- Upright wall inside a hydraulic tank. It keeps returning oil, with its air, from running straight to the pump. The fuel tank uses the same piece against surging.
- Inside the tank: 159 wide, 534 long, 1,000 high; walls of 3 mm sheet.
- Datum: middle of the tank's floor, lengthwise. The return pipe comes down at 0, the wall stands at 100, and the 50 mm outlet is at 210, 95 above the floor.
- The drain is at −150 and must empty both sides.
- Flow up to 100 L/min.
- 24 a year.

Oil should go over the wall, not round it, so the piece fills the full 159 width and is welded to the tank's sides. At 650 high it stands well under the normal level. Returning oil rises past its top and has time to shed air.

The outlet side must still drain, so the foot has a notch in the middle, 50 wide at the floor, 25 at its top and 25 high. If the oil falls below the wall's top, this notch needs about 0.45 m of head to pass 100 L/min. With 650 on the return side that leaves 200 on the outlet side, only 80 over the top of the outlet; with 570 the outlet is uncovered and the pump draws air. So the notch is a drain and can't be relied on to feed the pump: the oil's level sensor, which hangs on the return side, must be set to stop the engine at 700, while oil still covers the wall.

The forces are those of slow sloshing. S235 sheet of 3 mm, like the walls, welds to them without burning through. It is a flat laser-cut blank with no folds.

CAD program (OpenSCAD, mm):

```openscad
// Tank baffle. A weir between return and outlet; the notch lets the tank drain.
//
// Drawn lying flat: x runs across the tank, y is up, and z points to the return pipe.
// The origin is the middle of the wall's foot, 100 from the brief's datum.

$fn = 96;

SKIN = 3;
TANK_SIZE = [165, 540, 1000];
TANK_BAFFLE = [100, 650, 25];

half = TANK_SIZE[0] / 2 - SKIN;
height = TANK_BAFFLE[1];
notch = TANK_BAFFLE[2];

// The corners of one half of a symmetric outline, followed by those of the other.
function mirrored(corners) = concat(
    corners,
    [for (i = [len(corners) - 1 : -1 : 0]) [-corners[i][0], corners[i][1]]]
);

module baffle() {
    linear_extrude(height = SKIN)
        polygon(mirrored([[0.5 * notch, notch], [notch, 0], [half, 0], [half, height]]));
}

baffle();
```
